- Gives a foam gasket its seat inside the rim of a removable plastic cover, on the side of an equipment box.
- The cover is vacuum-formed flame-retardant ABS with a 2.5 mm wall. Datum: its open mouth, middle, lower edge.
- Inside, the mouth is 476 mm long at the bottom, 517 mm at height 44 and 486 mm at the top, height 193. Corners are 14.5 mm, at height 44 27.5 mm. The walls close in by 3° with depth.
- The gasket, 3 mm foam pressed to 2, must cover two edges: a 2 mm sheet along the mouth's outline at top and ends, and a wall that begins up to about 6 mm inside it. The sheet's bends are tighter than the mouth's corners: 7 mm outside radius at the top, 5 mm at height 44.
- A 3 mm drain hole in the lower rim, centred 4.5 mm in from the mouth, stays open.
- Splashes and dust outside, cooling air inside. 60 a year.

A formed wall of 2.5 mm is too narrow an edge for foam that has to reach a second wall some 6 mm further in. A flat ring inside the rim widens it.

The ring reaches 9.5 mm inward from the mouth's outline, so the foam laps the inner wall by at least 3 mm. It is 3 mm thick and ends where the drain hole begins.

At the upper corners the ring alone misses the sheet. The sheet turns on a 7 mm radius and the mouth on 14.5 mm, so foam cut to the ring would lie up to 0.75 mm inside the sheet and let splashes in. So I ask the gasket's designer to cut it 2.5 mm larger than the mouth all round, to the cover's outside, and to have it glued to the cover's own rim as well as to the ring. Even at these corners the foam then covers 1.9 mm of the sheet's 2 mm. The ring is bonded in level with the rim, so that the two make one flat seat.

I mill it from ABS V0 sheet, the same plastic as the cover, because the two can then be solvent-bonded without screws through the sealing face. It also stiffens the open rim.

Over 3 mm of depth the cover's wall closes in by 0.16 mm. The ring's outline is smaller by that much all round, so a square milled edge goes in flush with the mouth. It must not be laser-cut: that melts ABS and gives off poisonous fumes.

The model, in CadQuery:

```python
"""Cover frame."""

from math import cos, radians, sin, tan
import cadquery as cq

FORMED_PROUD = 2.5
FORMED_DRAFT = 3
FORMED_CORNERS = (17, 30)
BOX_Z = 453
BOX_TOP = 646
COVER_FRAME = (9.5, 3)
BOX_H = BOX_TOP - BOX_Z
BOX_SIDE = (243, BOX_H, 6, 44, 25)


def mirrored(half):
    """An outline from its +x half."""
    return [*half, *[(-p[0], *p[1:]) for p in reversed(half)]]


def flank(side, grow=0):
    """Top corner, knee and lower end of the mouth's outline, as (along, up), grown outward."""
    half, height, lean, knee, rake = side
    knee_y = half + (height - knee) * tan(radians(lean))
    corners, normals = [(half, height), (knee_y, knee), (knee_y - knee * tan(radians(rake)), 0)], [90, lean, -rake, -90]
    steps = [(grow / cos(radians(a - b) / 2), radians(a + b) / 2) for a, b in zip(normals, normals[1:])]
    return [(y + step * cos(way), z + step * sin(way)) for (y, z), (step, way) in zip(corners, steps)]


def outline(inset):
    """The mouth's outline, moved inward, with rounded corners."""
    top, knee, end = flank(BOX_SIDE, -inset)
    small, large = (r - FORMED_PROUD - inset for r in FORMED_CORNERS)
    points = mirrored([end, knee, top])
    return (
        cq.Sketch()
        .polygon([*points, points[0]])
        .vertices(">Y or <Y")
        .fillet(small)
        .reset()
        .vertices(">X or <X")
        .fillet(large)
        .reset()
    )


def cover_band(thickness):
    """A flat ring inside the cover's rim, from the mouth (z = 0) into the cover."""
    outer = outline(COVER_FRAME[1] * tan(radians(FORMED_DRAFT)))
    opening = cq.Workplane("XY").placeSketch(outline(COVER_FRAME[0])).extrude(thickness)
    return cq.Workplane("XY").placeSketch(outer).extrude(thickness).cut(opening)


result = cover_band(COVER_FRAME[1])
```
